Close the open side of a cart's wheel gearbox and hold the free ends of its three 5 mm gear pins; four lids a year. Seen from the wheel and measured from the output axis, with x toward the motor and y a quarter turn anticlockwise from it, the pins stand at (46, 0), (46, -26) and (24.4, -40.5) and rise 3.2 mm above the case's rim, while the gears on them end 23.8, 14.8 and 0.8 mm below it; the case's 2.5 mm wall runs 40.5 mm round the output axis, 22.5 mm round each pin and 18 mm round (72, 0), with 2.9 mm tapping screws at (-32, 33), (30, 35), (78, 22), (68, -42), (0, -54) and (-33, -32). A 36 mm hub turns through the lid, the wheel runs 8 mm above the rim, the free end of the last pin pushes sideways with up to 220 N, and grease must stay in.

Four lids a year do not pay for a mould, and the outline follows five circles, so I print it in ASA. The plate is 5 mm thick, which leaves 3 mm to the wheel for the screw heads.

Three 9 mm bosses reach down to within 0.3 mm of the gears, so they also keep the gears in place along their pins. Each pin enters a 5.1 mm seat, reamed after printing, because a printed hole is not true enough for gear centres. The seats are blind: 1.5 mm of plastic closes them outside and keeps the grease in. The last pin has the shortest seat, 4 mm, and stands 3.7 mm deep in it, of which the 0.5 mm chamfer on its end leaves 3.2 mm to bear; 220 N on 3.2 x 5 mm is 14 MPa, which ASA bears.

The lid prints with its outer face down, so the bosses rise without supports. The hub's hole has 0.3 mm all round. It is no seal, only a narrow gap for thick grease.

The model, in OpenSCAD:

```openscad
// Gear lid. z = 0 on its outer face; the bosses point into the case.

$fn = 192;
eps = 0.01;

CLEAR_M3 = 3.4;
END_PLAY = 0.3;
FINE = 1;  // modules
COARSE = 1.5;
PINION_Z = 12;
WHEEL_Z = 40;
FINAL_Z = 13;
OUTPUT_Z = 50;
FINE_C = FINE * (PINION_Z + WHEEL_Z) / 2;
COARSE_C = COARSE * (FINAL_Z + OUTPUT_Z) / 2;
MOTOR_X = 72;
FACE_W = 8;
PINION_W = 9;
OUTPUT_W = 13;
PIN_D = 5;
PIN_BOSS = 9;
LID_SEAT = PIN_D + 0.1;
LID_SEAT_Z = -1.5;
CASE_WALL = 2.5;
CASE_H = 48;
LID_T = 5;
LAYERS = [for (k = [0:2]) 7.2 + k * PINION_W];
WIDTHS = [PINION_W, PINION_W, OUTPUT_W + 1];
LID_BOSSES = [for (k = [0:2]) CASE_H + LID_T - (LAYERS[k] + FACE_W + WIDTHS[k] + END_PLAY)];
OUTPUT_HUB_D = 36;
CASE_SCREWS = [[-32, 33], [30, 35], [78, 22], [68, -42], [0, -54], [-33, -32]];

second = [MOTOR_X - FINE_C, -FINE_C];
swing = acos((pow(COARSE_C, 2) + second * second - pow(FINE_C, 2)) / (2 * COARSE_C * norm(second)));
third_angle = atan2(second[1], second[0]) - swing;
SHAFTS = [
    [MOTOR_X, 0],
    [MOTOR_X - FINE_C, 0],
    second,
    COARSE_C * [cos(third_angle), sin(third_angle)],
    [0, 0]
];
ROOM_R = [18, 22.5, 22.5, 22.5, 40.5];

// The room of the gear train, grown by a wall.
module gear_room(grown) {
    for (i = [0:4])
        translate(SHAFTS[i])
            circle(r = ROOM_R[i] + grown);
}

module case_outline() {
    gear_room(CASE_WALL);
    for (p = CASE_SCREWS)
        translate(p)
            circle(r = 5);
}

module lid() {
    difference() {
        union() {
            translate([0, 0, -LID_T])
                linear_extrude(height = LID_T)
                    case_outline();
            for (i = [0:2])
                translate([SHAFTS[i + 1][0], SHAFTS[i + 1][1], -LID_BOSSES[i]])
                    cylinder(d = PIN_BOSS, h = LID_BOSSES[i]);
        }

        for (i = [1:3])
            translate([SHAFTS[i][0], SHAFTS[i][1], LID_SEAT_Z - CASE_H])
                cylinder(d = LID_SEAT, h = CASE_H);

        translate([0, 0, -LID_T - eps])
            cylinder(r = OUTPUT_HUB_D / 2 + 0.3, h = LID_T + 2 * eps);

        for (p = CASE_SCREWS)
            translate([p[0], p[1], -LID_T - eps])
                cylinder(d = CLEAR_M3, h = LID_T + 2 * eps);
    }
}

lid();
```
